Job: close the motor room in the upper arm of a robot that gets hosed down, and hold a hose on the outside. Datum: elbow axis at the housing's joint face; x forward, z up, mm.

- Joint outline: tangents round arcs (x, z, radius) (−72, −12, 104), (5, −88, 45), (110, −107, 24), (114, 54, 28), (0, 0, 114), (−75, 68, 42), (−128, 60, 40). The housing's draft puts its edge 1.6 mm inside this line; in front the housing runs on past the line, to x = 188.
- Nine M5 threads at even steps, 9 mm inside that outline. In the order of the arcs, the first lies a fifth of a step after the first arc begins; each x and z is rounded to a whole millimetre.
- A flat rubber gasket, 1.5 mm, squeezed to 1.2, covers the band from 2 to 17 mm inside that outline.
- Wires loop up to 27 mm out of the room, in its middle.
- The elbow motor's end, 40 mm square round (−99, 0), stands 18 mm out of the room.
- Hose clip: M6 screw at (90, −30), pulled with up to 100 N. The hose's path allows the cover 45 mm of height.
- IP67; light, as it rides on the arm.
- 1,000 a year.

A flat plate would hit the motor and press on the wires, so the cover is a shallow dome. Sand-cast A356 gives that form at low weight, and at 1,000 a year the pattern is cheap. It is poured rim up, then faced and drilled.

The dome stands 36 mm off the housing and its top is 5 mm thick, which leaves 31 mm inside for 27 mm of wires and 18 mm of motor. Its walls are also 5 mm and start 16.5 mm inside the outline, so the screw heads sit on an open rim. The rim is 5.8 mm thick under the heads, stiff enough to press the gasket between nine screws. Its edge lies 1.7 mm inside the outline, flush with the housing's drafted wall wherever that follows the outline.

For the hose clip, a 16 mm boss hangs inside the top. It takes an M6 thread 12 mm deep without breaking into the sealed room. The walls lean 3° so that the pattern draws.

CAD program (CadQuery, mm):

```python
"""Side cover. y points out of the housing, whose joint face lies at y = 94; x and z are the brief's."""

import math
import cadquery as cq

STOCK = 2.5  # on cast faces that are machined
SQUEEZED = 1.2
PITCH = {6: 1}
CLEAR = {5: 5.5}
SINK = {5: 10}


def polar(radius, degrees, about=(0, 0)):
    return about[0] + radius * math.cos(math.radians(degrees)), about[1] + radius * math.sin(math.radians(degrees))


HOUSING = [(-72, -12, 104), (5, -88, 45), (110, -107, 24), (114, 54, 28), (0, 0, 114), (-75, 68, 42), (-128, 60, 40)]
HOUSING_RIM_Y = 94
HOUSING_COVER_H = 36


def rim(outline, level=0, grow=0):
    """The closed line of arcs and tangents round an outline's circles, at y = level."""
    rings = [(u, v, r + grow) for u, v, r in outline]
    pairs = list(zip(rings, rings[1:] + rings[:1]))
    normals = [math.degrees(math.atan2(b[1] - a[1], b[0] - a[0]) - math.acos((a[2] - b[2]) / math.dist(a[:2], b[:2]))) for a, b in pairs]
    line = cq.Workplane("XZ", origin=(0, level, 0)).moveTo(*polar(rings[0][2], normals[-1], rings[0]))
    for k, (a, b) in enumerate(pairs):
        start, sweep = normals[k - 1], (normals[k] - normals[k - 1]) % 360
        line = line.threePointArc(polar(a[2], start + sweep / 2, a), polar(a[2], start + sweep, a))
        line = line.lineTo(*polar(b[2], normals[k], b))
    return line.close()


def spaced(outline, inset, count, first=0.5):
    """Screw places at even steps along an outline."""
    line = rim(outline, grow=-inset).val()
    return [(round(p.x), round(p.z)) for p in (line.positionAt((k + first) / count) for k in range(count))]


def pad(outline, start, end, grow, edge, draft):
    """An outline extruded with draft from start up to end, and rounded there."""
    lean = (end - start) * math.tan(math.radians(draft))
    solid = cq.Solid.makeLoft([rim(outline, start, grow).val(), rim(outline, end, grow - lean).val()], True)
    return cq.Workplane(obj=solid).faces(">Y").edges().fillet(edge)


def tap_drill(d):
    return round(d - PITCH[d] + 0.01, 1)


def tapped_hole(at, d, depth):
    """What a blind thread takes away under a point, with its deeper tap drill."""
    r, core = d / 2, tap_drill(d) / 2
    floor = -depth - 2 * PITCH[d]
    tip = floor - core * math.tan(math.radians(20))
    return (
        cq.Workplane("XY", origin=at)
        .polyline([(0, STOCK), (r, STOCK), (r, -depth), (core, -depth), (core, floor), (0, tip)])
        .close()
        .revolve(360, (0, 0, 0), (0, 1, 0))
    )


HOUSING_SCREWS = spaced(HOUSING, 9, 9, 0.2)
SIDE_COVER_T = 7  # from the housing's face to the seats of the screw heads, squeezed gasket included
ELBOW_CLIP = (90, HOUSING_RIM_Y + HOUSING_COVER_H, -30)

top = HOUSING_RIM_Y + HOUSING_COVER_H
flange_top = HOUSING_RIM_Y + SIDE_COVER_T + 2
seat = HOUSING_RIM_Y + SIDE_COVER_T

# casting
cover = pad(HOUSING, HOUSING_RIM_Y - STOCK, flange_top, -1.6, edge=1.5, draft=2)
cover = cover.union(pad(HOUSING, HOUSING_RIM_Y, top, -16.5, edge=9, draft=3))
flange_face = cover.faces("+Y").faces("<Y").val()
cover = cover.newObject(flange_face.innerWires()).edges().fillet(2)
cover = cover.cut(pad(HOUSING, HOUSING_RIM_Y - STOCK, top - 5, -21.5, edge=4, draft=3))

clip_boss = (
    cq.Workplane("XZ", origin=(ELBOW_CLIP[0], top - 2, ELBOW_CLIP[2]))
    .circle(8)
    .extrude(17, taper=3)
    .faces("<Y")
    .edges()
    .fillet(2)
)
cover = cover.union(clip_boss)

# joint face
cover = cover.cut(rim(HOUSING, HOUSING_RIM_Y + SQUEEZED, grow=3).extrude(2 * STOCK))

# rim screws
sinks = (
    cq.Workplane("XZ", origin=(0, flange_top + 1, 0))
    .pushPoints(HOUSING_SCREWS)
    .circle(SINK[5] / 2)
    .extrude(flange_top + 1 - seat)
)
drills = (
    cq.Workplane("XZ", origin=(0, seat + 1, 0))
    .pushPoints(HOUSING_SCREWS)
    .circle(CLEAR[5] / 2)
    .extrude(1 + SIDE_COVER_T + STOCK)
)
cover = cover.cut(sinks).cut(drills)

# hose clip
cover = cover.cut(tapped_hole(ELBOW_CLIP, 6, 12))

result = cover
```
